Customers want to stick their own station label, up to 260 × 70 mm, where people behind the robot can read it. Design the plate that takes the label. It hangs from a 2 mm clear plastic sheet by two M5 screws 220 mm apart, moves with the robot's turning frame, and gets splashed. Plan for 2,000 a year.

A label needs a flat, light-coloured face that the screws don't interrupt. I put both screw holes near one long edge, 15 mm in, and leave the rest clear. On a plate of 290 × 102 mm that leaves about 290 × 80 mm beyond the screw heads, enough for the 260 × 70 mm label.

The plastic sheet carries the plate, so weight counts. In 3 mm aluminium it weighs 29 × 10.2 × 0.3 cm × 2.7 g/cm³ = 240 g; steel would be nearly three times that. 5052 also stands splashing well if the paint is scratched.

The plate is laser-cut with 4 mm corners and two 5.5 mm holes. It is tumbled, because people pass close to its edges, and powder-coated in a pale colour.

The model, in FreeCAD:

```python
"""Side plate."""

import FreeCAD as App
import Part
from FreeCAD import Vector

SIDES = (1, -1)
CLEAR = {3: 3.4, 4: 4.5, 5: 5.5, 6: 6.6, 8: 9, 10: 11, 12: 13.5, 16: 17.5}
SHEET_T = 3
SIDE_PLATE = (290, 102)


def pierced(shape, points, d):
    """Holes that are cut or moulded with the piece."""
    return shape.cut([Part.makeCylinder(d / 2, 60, Vector(x, y, -30)) for x, y in points])


def plate(size, thick, corner, *holes):
    """A rounded rectangle; each group of holes is (points, diameter)."""
    length, width = size
    sheet = Part.makeBox(length, width, thick, Vector(-length / 2, -width / 2, 0))
    upright = [e for e in sheet.Edges if e.BoundBox.ZLength > thick / 2]
    sheet = sheet.makeFillet(corner, upright)
    for points, d in holes:
        sheet = pierced(sheet, points, d)
    return sheet


SIDE_PLATE_SCREWS = [(s * 110, 36) for s in SIDES]

result = plate(SIDE_PLATE, SHEET_T, 4, (SIDE_PLATE_SCREWS, CLEAR[5]))
Part.show(result)
```
